The upper die of a coin cell press is held in the crosshead by one screw from the front. This piece passes the screw's push on to the die's shank. Distances are from the press axis.
- Crosshead: its front face is at 35. An M8 thread runs in from there to 23, and a plain 6.8 mm hole goes on to the die's seat, which is 28 across.
- Die: a hardened, ground shank with a ring groove. The groove has a 3 mm radius and its bottom is at 13.2.
- The M8 screw must always press this piece and never run out of thread first.
- Pull on the die: about 250 N downward, when a crimped cell sticks and the ejector's spring pushes against it.
- The shank must stay unmarked, so that the die slides out by hand.
- Dry argon; 300 a year.

A steel screw turning against the shank could mark it, so a loose brass pin, much softer than the die, goes between. Brass C360 also turns quickly from bar and needs no coating here.

The body is 6.5 across, so it passes through the M8 thread's core and slides in the 6.8 hole. The nose is a half ball of 3 mm radius, matching the groove, so it draws the die to its height and holds it by shape as well as by friction. Where it crosses the shank's surface the nose is about 4 mm across; 250 N over 12.6 mm² is 20 MPa in shear.

Length is 13 mm. With the nose in the groove, the back end stands at 26.2 from the axis, 3.2 mm inside the threaded part. The screw therefore clamps the pin before it reaches the end of its thread.

The part in CadQuery (millimetres):

```python
"""Die lock pin, drawn upright: its back end is at z = 0, and its nose points up.

In the press it lies level, with the nose towards the press axis: z = 0 is 26.2 from that axis, and the nose's tip 13.2.
"""

import math

import cadquery as cq

FINE_EDGE = 0.3
LOCK_PIN_D = 6.5
LOCK_PIN_L = 13
LOCK_PIN_BODY = 9
LOCK_PIN_NOSE = 3

equator = (LOCK_PIN_NOSE, LOCK_PIN_L - LOCK_PIN_NOSE)
nose_mid = (
    LOCK_PIN_NOSE * math.sin(math.radians(45)),
    LOCK_PIN_L - LOCK_PIN_NOSE + LOCK_PIN_NOSE * math.cos(math.radians(45)),
)

pin = (
    cq.Workplane("XZ")
    .moveTo(0, 0)
    .lineTo(LOCK_PIN_D / 2, 0)
    .lineTo(LOCK_PIN_D / 2, LOCK_PIN_BODY)
    .lineTo(*equator)
    .threePointArc(nose_mid, (0, LOCK_PIN_L))
    .close()
    .revolve(360, (0, 0, 0), (0, 1, 0))
    .faces("<Z")
    .edges()
    .chamfer(FINE_EDGE)
)

result = pin
```
